- Closes the gear room of a hobby servo and mounts the servo in its robot.
- Datum: mounting face z = 0; x from the body's middle.
- Robot: four 4.5 mm grommet holes on 50.3 x 10 mm, each with a 2.7 mm slot open to the outside.
- Middle case below z = 0: outline 40.9 x 20.3 mm, with a locating lip 39.2 x 18.6 mm, 0.7 high. It has pilot holes for 1.6 x 18 screws (pan heads 2.6 mm wide, 1.1 high) at (±17.9, ±7.5) and (-0.2, ±7.5), with floors at z -12.6 and -8.9.
- Output shaft at x -10.2: bearing 6 x 10 x 3 from z 9, outer ring standing; 6 mm neck above it; spline from z 13.2 must stay clear.
- Gear pins to steady: 1.5 mm at x 0.4, 1.2 mm at x 8.2, tops at z 10.6. Their gears end at z 8.6 and 8.8.
- Wheels to clear: 17.2 mm on the shaft to z 4.6; 13 mm on the first pin.
- 25 N sideways on the shaft at z 16.
- A 6.5 x 10 mm label needs a place.
- Indoors; 200,000 a year.

The side load and the pins both pull on this part, so it is moulded in stiff PA6-GF30 with walls of about 1.2 mm. The mould parts at the mounting face and needs no slides.

The flat top lies at z 11. The bearing reaches z 12, so a boss 13.4 mm wide and 2.2 high rises around it. Its seat is 10.04 mm, a slip fit for the standing ring, and its roof touches only that ring. The pin sockets end level with the flat top and would break through it. A keyhole-shaped rib, 1 mm high, covers them.

The ears are 2.5 mm thick and 55.6 mm over the tips, each with a middle rib and a blend along its root.

At the far end, beyond the tall gears, the roof falls at 31 degrees and carries the label in a recess. The two screws there are seated lower, at z 6.1 against 9.8 for the other four. All six heads sit in counterbores with pads beneath.

The model, in build123d:

```python
"""Top case. Here z counts from the servo's base, so the brief's mounting face, z = 0, lies at z = 29 (seam_high)."""

import functools
from math import cos, radians, sin, tan
from build123d import *

case_l, case_w, case_h = 41.3, 20.7, 40  # at the lower seam, where the case is widest
corner_r = 2.5
edge_r = 0.3
blend_r = 0.2
seam_low = 7.8
seam_high = 29
wall, inside_r = 1.2, 0.4
side_draft = 0.6
top_draft = 1.3
cover_draft = 1
skirt = 0.8
lip_h = 0.7
top_inset = (seam_high - seam_low) * tan(radians(side_draft))
lead_in = 0.3
ears_l, ear_w, ear_t, ear_r = 55.6, 18.6, 2.5, 1
mount_l, mount_w, mount_d, mount_slot = 50.3, 10, 4.5, 2.7  # standard servo mounting pattern
ear_rib_w, ear_rib_h, ear_rib_end = 1.7, 0.9, 24.2
boss_d, boss_h, boss_draft, boss_r = 13.4, 2.2, 12, 0.6
rib_w, rib_h, rib_round_d, rib_round_x, rib_end, rib_draft = 2.9, 1, 5.4, 1, 11.4, 6
slope_x, slope_angle = 12.4, 31
label_l = 6.5
label_w = 10
label_at = 4.5
label_margin = 0.15
label_sunk = 0.2
screw_x, screw_y, mid_screw_x = 17.9, 7.5, -0.2
top_screw_d = 1.6
top_head_d = 2.6
screw_play = 0.2
top_seat_z, slope_seat_z, seat_floor = 38.8, 35.1, 0.8
top_column_r = 1.7
pad_r = 2.2
channel_w, channel_y = 3.9, 6.9  # open columns that let the gears pass the middle screws
mesh_2 = (0.3, 7.8, (11, 0.5, 4.14), (40, 0.03, 12.8))
mesh_4 = (0.6, 10.6, (8, 0.5, 6.44), (26, 0.25, 17.2))
out_x = -10.2
mid_x = out_x + mesh_4[1]
far_x = mid_x + mesh_2[1]
mid_pin_d = 1.5
far_pin_d = 1.2
pin_top = 39.6
pin_room = 0.4
pin_slip = 0.02
ring_slip = 0.04
end_play = 0.2
board_t = 1
board_z = 3
board_top = board_z + board_t
motor_l = 18
motor_z = board_top + motor_l
motor_seat_h = 1
deck_z, thrust_d, thrust_h = motor_z + motor_seat_h, 3.6, 0.5
deck_top = deck_z + wall
first_z = deck_top + thrust_h
first_l = 3.9
third_z, third_pinion_face, third_face = first_z + first_l, 5.4, 3.6
gears_top = third_z + third_pinion_face + third_face
second_top = gears_top + end_play  # keeps the far pin's boss clear of the third wheel
bearing_d = 10
bearing_w = 3
outer_ring_bore = 8.8
ring_relief = 0.2
top_bearing_z = 38
shaft_hole_d = 6.3
corners = [(sx * screw_x, sy * screw_y) for sx in (-1, 1) for sy in (-1, 1)]
mid_screws = [(mid_screw_x, sy * screw_y) for sy in (-1, 1)]
top_seats = [(x, y, slope_seat_z if x > slope_x else top_seat_z) for x, y in corners + mid_screws]
slope = Plane((slope_x, 0, case_h), x_dir=(cos(radians(slope_angle)), 0, -sin(radians(slope_angle))), z_dir=(sin(radians(slope_angle)), 0, cos(radians(slope_angle))))
UP, DOWN = (Align.CENTER, Align.CENTER, Align.MIN), (Align.CENTER, Align.CENTER, Align.MAX)


def level(z, x=0):
    return Plane((x, 0, z))


def drafted(sketch, height, angle):
    """A level sketch extruded up or down by height, narrowing by angle on its way (widening, if negative)."""
    solids = []
    for face in sketch.faces():
        pull = Vector(0, 0, height)
        prism = Solid.extrude(face, pull)
        sides = [f for f in prism.faces() if abs(f.normal_at().Z) < 0.5]
        solids.append(prism.draft(sides, Plane(face.center(), z_dir=pull), angle))
    return solids


def edges_at(builder, z):
    """The edges that lie level at height z."""
    return builder.edges().filter_by(Plane.XY).filter_by_position(Axis.Z, z - 0.001, z + 0.001)


def plan(inset, z):
    """The case's outline, set in from its widest."""
    with BuildSketch(level(z)) as sketch:
        RectangleRounded(case_l - 2 * inset, case_w - 2 * inset, max(corner_r - inset, 0.6))
    return sketch.sketch


def corner_blocks(radius, z):
    """Four blocks that fill the corners, each rounded about its screw."""
    with BuildSketch(level(z)) as sketch:
        with GridLocations(2 * (screw_x + 4), 2 * (screw_y + 4), 2, 2):
            RectangleRounded(2 * (radius + 4), 2 * (radius + 4), radius)
    return sketch.sketch


def room_plan(inset, radius, z):
    """The room inside the walls and the four corner columns."""
    with BuildSketch(level(z)) as sketch:
        Rectangle(case_l - 2 * inset, case_w - 2 * inset)
        add(corner_blocks(radius, 0), mode=Mode.SUBTRACT)
        fillet([v for v in sketch.vertices() if abs(v.X) > case_l / 2 - inset - 0.01 or abs(v.Y) > case_w / 2 - inset - 0.01], 2 * inside_r)
    return sketch.sketch


def channels(z):
    """The two columns at the middle screws, open toward the gears."""
    with BuildSketch(level(z)) as sketch:
        with Locations((mid_screw_x, channel_y)):
            Rectangle(channel_w, case_w / 2 - wall - channel_y, align=(Align.CENTER, Align.MIN))
        with Locations((mid_screw_x, screw_y - 1)):
            SlotCenterToCenter(2, top_screw_d + screw_play + 0.2, rotation=90, mode=Mode.SUBTRACT)
        mirror(about=Plane.XZ)
    return sketch.sketch


def profile(points, x=0):
    """A half section of (radius, height) points about the upright axis at x."""
    with BuildSketch(Plane((x, 0, 0), x_dir=(1, 0, 0), z_dir=(0, -1, 0))) as sketch:
        Polygon(*points, align=None)
    return sketch.sketch


def upright(x):
    return Axis((x, 0, 0), (0, 0, 1))


def socket(d, mouth, floor, x):
    """Half section of a blind pin socket with its lead-in."""
    edge = lead_in if floor > mouth else -lead_in
    return profile([(0, mouth), (d / 2 + lead_in, mouth), (d / 2, mouth + edge), (d / 2, floor), (0, floor)], x)


@functools.cache
def top_room():
    """The gear room in the top case."""
    with BuildPart() as room:
        add(drafted(room_plan(top_inset + wall, top_column_r, seam_high), case_h - wall - seam_high, side_draft))
        split(bisect_by=slope.offset(-wall), keep=Keep.BOTTOM)
        fillet(room.edges().group_by(Axis.Z)[-1].filter_by(lambda e: e.length > 5 and e.center().X < 0), inside_r)
        # Pads under the screw heads, the middle columns, the bearing ring and the two pin bosses
        for x, y, z in top_seats:
            with BuildSketch(level(z - seat_floor), mode=Mode.PRIVATE) as outline:
                with Locations((x + (x / screw_x if abs(x) == screw_x else 0), y + y / screw_y)):
                    RectangleRounded(2 * pad_r + (2 if abs(x) == screw_x else 0.2), 2 * pad_r + 2, pad_r)
            add(drafted(outline.sketch, case_h - z, -1), mode=Mode.SUBTRACT)
        add(drafted(channels(seam_high), top_seat_z - seat_floor - seam_high, -side_draft), mode=Mode.SUBTRACT)
        with Locations((out_x, 0, top_bearing_z)):
            Cone(bearing_d / 2 + wall, bearing_d / 2 + wall + 0.1, 1, align=UP, mode=Mode.SUBTRACT)
        with Locations((mid_x, 0, gears_top + end_play), (far_x, 0, second_top + end_play)):
            Cone(thrust_d / 2, thrust_d / 2 + 0.2, 1.5, align=UP, mode=Mode.SUBTRACT)
        add(drafted(plan(top_inset + skirt, seam_high), lip_h, cover_draft))
    return room.part


boss_top, seat_top = case_h + boss_h, top_bearing_z + bearing_w + end_play
with BuildPart() as case:
    add(drafted(plan(top_inset, seam_high), case_h - seam_high, top_draft))
    split(bisect_by=slope, keep=Keep.BOTTOM)
    top, ramp = case.faces().sort_by(Axis.Z)[-1], case.faces().filter_by(slope)[0]
    fillet(ShapeList(set(top.edges()) ^ set(ramp.edges())), edge_r)
    # Slotted mounting ears with their ribs
    with BuildSketch(level(seam_high), mode=Mode.PRIVATE) as ears:
        RectangleRounded(ears_l, ear_w, ear_r)
        with GridLocations(mount_l, mount_w, 2, 2):
            Circle(mount_d / 2, mode=Mode.SUBTRACT)
        with GridLocations(ears_l, mount_w, 2, 2):
            Rectangle(ears_l - mount_l, mount_slot, mode=Mode.SUBTRACT)
        fillet([v for v in ears.vertices() if abs(abs(abs(v.Y) - mount_w / 2) - mount_slot / 2) < 0.01], edge_r)
    with BuildPart() as ear_plate:
        add(drafted(ears.sketch, ear_t, cover_draft))
        fillet(edges_at(ear_plate, seam_high + ear_t), blend_r)
    # A blend runs along each ear's root
    with BuildPart():
        with BuildPart() as blend:
            add(drafted(plan(top_inset, seam_high), ear_t + 1, top_draft))
            add(drafted(plan(-1, seam_high), ear_t, top_draft))
            fillet(edges_at(blend, seam_high + ear_t).filter_by(lambda e: abs(e.center().X) < case_l / 2 and abs(e.center().Y) < case_w / 2), edge_r)
        Box(ears_l, ear_w - 2 * edge_r, 2 * case_h, mode=Mode.INTERSECT)
        split(bisect_by=level(seam_high + ear_t))
    with BuildPart() as ear_ribs:
        with BuildSketch(level(seam_high + ear_t), mode=Mode.PRIVATE) as outline:
            SlotOverall(2 * ear_rib_end, ear_rib_w)
        add(drafted(outline.sketch, ear_rib_h, rib_draft))
        fillet(ear_ribs.edges().group_by(Axis.Z)[-1], edge_r)
    # Shaft boss, and the keyhole rib over the gear pins
    with Locations((out_x, 0, case_h)):
        Cone(boss_d / 2, boss_d / 2 - boss_h * tan(radians(boss_draft)), boss_h, align=UP)
    fillet(edges_at(case, boss_top), boss_r)
    fillet(edges_at(case, case_h).filter_by(GeomType.CIRCLE).sort_by(SortBy.LENGTH)[-1], blend_r)
    with BuildPart() as keyhole:
        with BuildSketch(level(case_h), mode=Mode.PRIVATE) as outline:
            with Locations(((out_x + rib_end) / 2, 0)):
                SlotOverall(rib_end - out_x, rib_w)
            with Locations((rib_round_x, 0)):
                Circle(rib_round_d / 2)
            fillet([v for v in outline.vertices() if abs(v.X - rib_round_x) < rib_round_d / 2 and v.Y], 0.5)
        add(drafted(outline.sketch, rib_h, rib_draft))
        fillet(keyhole.edges().group_by(Axis.Z)[-1], edge_r)
    # Recess for the label
    with BuildSketch(slope):
        with Locations((label_at, 0)):
            RectangleRounded(label_l + 2 * label_margin, label_w + 2 * label_margin, 0.4)
    extrude(amount=label_sunk / cos(radians(slope_angle)), dir=(0, 0, -1), mode=Mode.SUBTRACT)
    # Gear room, bearing seat and pin sockets
    add(top_room(), mode=Mode.SUBTRACT)
    seat_r = (bearing_d + ring_slip) / 2
    revolve(profile([(0, top_bearing_z), (seat_r + lead_in, top_bearing_z), (seat_r, top_bearing_z + lead_in), (seat_r, seat_top), (outer_ring_bore / 2, seat_top),
                     (outer_ring_bore / 2 - ring_relief, seat_top + ring_relief), (shaft_hole_d / 2, seat_top + ring_relief), (shaft_hole_d / 2, boss_top), (0, boss_top)], out_x), upright(out_x), mode=Mode.SUBTRACT)
    for x, d, z in ((mid_x, mid_pin_d, gears_top), (far_x, far_pin_d, second_top)):
        revolve(socket(d + pin_slip, z + end_play, pin_top + pin_room, x), upright(x), mode=Mode.SUBTRACT)
    # Six counterbored screw holes
    with Locations(*top_seats):
        Cone((top_head_d + screw_play) / 2, (top_head_d + screw_play) / 2 + 0.05, 3, align=UP, mode=Mode.SUBTRACT)
        Cone((top_screw_d + screw_play) / 2 + 0.1, (top_screw_d + screw_play) / 2, top_seat_z - seam_high, align=DOWN, mode=Mode.SUBTRACT)

result = case.part
```
